A 100 g flying wing drone needs the core of its left wing panel, 100 a year, as light as can be, with about 0.013 m² of area including a separate 19 mm elevon behind it. With stations aft of the nose and offsets from the centreline, it runs from 14 to 158.4 mm out and takes, from below, tubes of 3 mm at station 60 (to 62 mm out) and 2.5 mm at station 100 (to 80 mm out), both 2.4 mm above its underside, and a 1 mm root rib from station 55 to 102 with a latch 7.2 mm wide at station 72. The elevon's nose is 3.6 mm thick on a hinge line swept 10.5 degrees, held by two tangs 1.5 mm wide and 7 mm long; a tip fin sits on two 1.5 mm dowels at stations 102 and 122. Lift reaches 3.9 N, and a servo shoulder fills the rear root corner to 19 mm out.

Mass decides the material: light foam, about 30 kg/m³, routed from both sides.

- The underside is flat, so tube grooves, rib rebate, tang slots and lightening bays are all cut from one level face, which a thin skin then closes.
- The core is 8.5 mm thick at the root and 5.7 mm at the tip, about 8 per cent of the chord with the elevon. That leaves foam over the 3 mm tube. The rear edge ends 3.6 mm thick, level with the elevon's nose.
- The bays are 10 mm wide at 12 mm pitch. At least 0.95 mm of roof stays over them, and a 6 mm web stays at each tube's station.
- The tubes carry the bending inside the panel. Carbon rods of 2 mm and 1.5 mm, which plug into them, carry it across the root, where 3.9 N at 67 mm makes 261 N mm. The tubes' grooves end inside the panel.
- A notch 19.5 mm out, with a rounded corner, clears the servo's shoulder.

The model, in CadQuery:

```python
"""Left wing."""

import math
import cadquery as cq

WALL = 0.8  # printed nylon shells
FIT = 0.3  # in all, round a bought part in a printed seat
TAIL_TIP = 136.5
TOP = 34
SPAN, FIN, SKIN = 320, 1.5, 0.05  # skins of glass laminate
ROOT_X, TIP_X = 14, SPAN / 2 - FIN - 2 * SKIN
ROOT_NOSE, ROOT_TAIL, NOSE_SWEEP, HINGE_SWEEP = 21, 112.5, 24, 10.5
ROOT_SECTION, TIP_SECTION = (8.5, 31, 2.4, 15), (5.7, 20, 1.7, 10)  # thickness, its place, nose height, start of the flat
NOTCH_X, NOTCH_AT, NOTCH_CORNER = 19.5, 107, 1.2  # clears the shoulder
RIB, RIB_SPAN, RIB_HEIGHT = 1, (55, 102), (5.2, 4.5)  # let into the root from below
JOINERS = ((60, 2, 3, 62), (100, 1.5, 2.5, 80))  # station, rod, sleeve, reach from the centreline
JOINER_RISE = 2.4
GLUE_GAP = 0.05
LATCH_AT, LATCH_RISE, LATCH_ROOT_X, LATCH_PRONG, LATCH_GAP, LATCH_SLIT = 72, (1.7, 4.5), 22.5, 1.3, 2, 0.5  # two prongs hold each wing on
BAY, BAY_FROM, BAY_PITCH, BAY_COUNT, BAY_DEPTHS, BAY_ROOF, BAY_WEB = 10, 31, 12, 10, (2.5, 3.5, 4.5, 5.5, 6.5), 1, 6  # lighten the core
DOWELS, DOWEL_D, DOWEL_LENGTH, DOWEL_RISE = (102, 122), 1.5, 10, 2.5
ELEVON_NOSE = 1.8
HINGE_GAP = 0.8
EYES = (24, 134)
TANG_LENGTH, TANG_HEIGHT, TANG_SLOT = 7, 2.6, 1.5
SHOULDER_X = 17.7


def cos(angle):
    return math.cos(math.radians(angle))


def tan(angle):
    return math.tan(math.radians(angle))


HINGE_AT = ROOT_TAIL + (SHOULDER_X - ROOT_X) * tan(HINGE_SWEEP) + (HINGE_GAP + ELEVON_NOSE) / cos(HINGE_SWEEP)
LATCH_WIDTH = LATCH_GAP + 2 * LATCH_PRONG
LATCH_BOX = (LATCH_ROOT_X + 1.5, LATCH_WIDTH + 2 * (LATCH_SLIT + WALL), LATCH_RISE[1] + FIT)  # the foam's pocket: reach, width, depth


def about(middle, size):
    return (middle - size / 2, middle + size / 2)


def wing_curves(x):
    """The wing's section at root or tip as three Bezier curves of (x, y, z): lower nose, upper nose, back."""
    thick, crest, nose, flat = ROOT_SECTION if x == ROOT_X else TIP_SECTION
    front = ROOT_NOSE + (x - ROOT_X) * tan(NOSE_SWEEP)
    chord = ROOT_TAIL + (x - ROOT_X) * tan(HINGE_SWEEP) - front
    back, tail = chord - crest, 2 * ELEVON_NOSE
    curves = (((flat, 0), (flat / 4, 0), (0, nose / 3), (0, nose)),
              ((0, nose), (0, (nose + thick) / 2), (crest / 2, thick), (crest, thick)),
              ((crest, thick), (crest + back / 3, thick), (crest + 2 * back / 3, (thick + tail) / 2), (chord, tail)))
    return [[cq.Vector(x, -front - s, z) for s, z in curve] for curve in curves]


def wing_section(x):
    curves = wing_curves(x)
    start, end = curves[0][0], curves[-1][-1]
    heel = cq.Vector(end.x, end.y, 0)
    return cq.Wire.assembleEdges(
        [*(cq.Edge.makeBezier(c) for c in curves), cq.Edge.makeLine(end, heel), cq.Edge.makeLine(heel, start)]
    )


def wing_chord(x):
    """The stations at which the flat underside starts, the crest lies and the wing ends, and its thickness."""
    share = (x - ROOT_X) / (TIP_X - ROOT_X)
    thick, crest, _, flat = (a + (b - a) * share for a, b in zip(ROOT_SECTION, TIP_SECTION))
    front = ROOT_NOSE + (x - ROOT_X) * tan(NOSE_SWEEP)
    return front + flat, front + crest, ROOT_TAIL + (x - ROOT_X) * tan(HINGE_SWEEP), thick


def wing_bays(depth):
    """The bays that reach so deep, as (x, front, rear). A web stays at each joiner's station, and a roof under the wing's back."""
    for x in range(BAY_FROM, BAY_FROM + BAY_COUNT * BAY_PITCH, BAY_PITCH):
        flat, crest, tail, thick = wing_chord(x)
        if depth + BAY_ROOF < 0.92 * thick:
            fall = min((thick - depth - BAY_ROOF) / (thick - 2 * ELEVON_NOSE), 1)
            thin_at = crest + (tail - crest) * (1 - 2 * math.sin(math.asin(1 - fall) / 3))  # where the back has fallen so far
            ends = [flat, *(end for station, *_ in JOINERS for end in about(station, BAY_WEB)), tail - BAY_WEB]
            for front, rear in zip(ends[::2], ends[1::2]):
                front, rear = math.ceil(max(front, flat + BAY_WEB / 2)), math.floor(min(rear, thin_at))
                if rear - front > BAY:
                    yield x, front, rear


def wing_notch():
    """The room at the right wing's root for the shoulder."""
    corner = NOTCH_AT + (NOTCH_X - ROOT_X) * tan(HINGE_SWEEP)
    return (
        cq.Workplane("XY")
        .polyline([(0, -NOTCH_AT + ROOT_X * tan(HINGE_SWEEP)), (0, -TAIL_TIP), (NOTCH_X, -TAIL_TIP), (NOTCH_X, -corner)])
        .close()
        .extrude(TOP)
        .edges("|Z")
        .edges(cq.selectors.NearestToPointSelector((NOTCH_X, -corner, TOP / 2)))
        .fillet(NOTCH_CORNER)
    )


def rib_body(longer=0):
    """The root rib's outline, whose top falls with the wing's, as a thick plate."""
    (front, rear), (high, low) = RIB_SPAN, RIB_HEIGHT
    more = longer * (high - low) / (rear - front)
    return (
        cq.Workplane("YZ", origin=(ROOT_X - 2 * RIB, 0, 0))
        .polyline([(-front + longer, 0), (-rear - longer, 0), (-rear - longer, low - more), (-front + longer, high + more)])
        .close()
        .extrude(4 * RIB)
    )


def latch_pocket():
    """The box in which the latch's prongs have room to bend."""
    reach, width, depth = LATCH_BOX
    return (
        cq.Workplane("XY", origin=(ROOT_X, -LATCH_AT, 0))
        .box(2 * (reach - ROOT_X), width, depth, centered=(True, True, False))
        .edges("|Z")
        .fillet(RIB)
    )


def sleeve_groove(station, sleeve, reach):
    """The groove in the core's underside that takes a joiner's sleeve."""
    r = sleeve / 2
    c = r * cos(45)
    bore = (
        cq.Workplane("XZ", origin=(0, -station, JOINER_RISE))
        .moveTo(-r, 0)
        .threePointArc((-c, c), (0, r))
        .lineTo(reach, r)
        .threePointArc((reach + c, c), (reach + r, 0))
        .close()
        .revolve(360, (0, 0, 0), (1, 0, 0))
    )
    mouth = (
        cq.Workplane("XY", origin=(reach / 2, -station, 0))
        .slot2D(reach + sleeve, sleeve)
        .extrude(JOINER_RISE)
    )
    return bore.union(mouth)


def make_right_wing():
    """The flat underside is z = 0, and is closed by a skin. The glass cloth laid over its nose and back is a coat, not a piece."""
    rebate = (  # takes the root rib
        cq.Workplane("XY", origin=(ROOT_X, -sum(RIB_SPAN) / 2, 0))
        .slot2D(RIB_SPAN[1] - RIB_SPAN[0] + 2 * RIB, 2 * RIB, 90)
        .extrude(TOP)
        .intersect(rib_body(2 * RIB))
        .union(latch_pocket())
    )
    wing = (
        cq.Workplane(obj=cq.Solid.makeLoft([wing_section(ROOT_X), wing_section(TIP_X)], True))
        .cut(wing_notch())
        .cut(rebate)
    )
    for station, _, sleeve, reach in JOINERS:
        wing = wing.cut(sleeve_groove(station, sleeve, reach))
    for depth in BAY_DEPTHS:
        bays = cq.Workplane("XY")
        for x, front, rear in wing_bays(depth):
            bays = bays.moveTo(x, -(front + rear) / 2).slot2D(rear - front, BAY, 90)
        wing = wing.cut(bays.extrude(depth))
    eye_slots = (  # slots of the hinge eyes
        cq.Workplane("XY", origin=(SHOULDER_X, -HINGE_AT, 0))
        .transformed(rotate=(0, 0, -HINGE_SWEEP))
        .pushPoints([(u, HINGE_GAP + ELEVON_NOSE) for u in EYES])
        .slot2D(2 * TANG_LENGTH + TANG_SLOT, TANG_SLOT, 90)
        .extrude(TANG_HEIGHT)
    )
    dowel_from = SPAN / 2 - DOWEL_LENGTH - 0.5
    dowel_holes = (
        cq.Workplane("YZ", origin=(dowel_from, 0, 0))
        .pushPoints([(-station, DOWEL_RISE) for station in DOWELS])
        .circle((DOWEL_D + GLUE_GAP) / 2)
        .extrude(TIP_X - dowel_from)
    )
    return wing.cut(eye_slots).cut(dowel_holes)


result = make_right_wing().mirror("YZ")
```
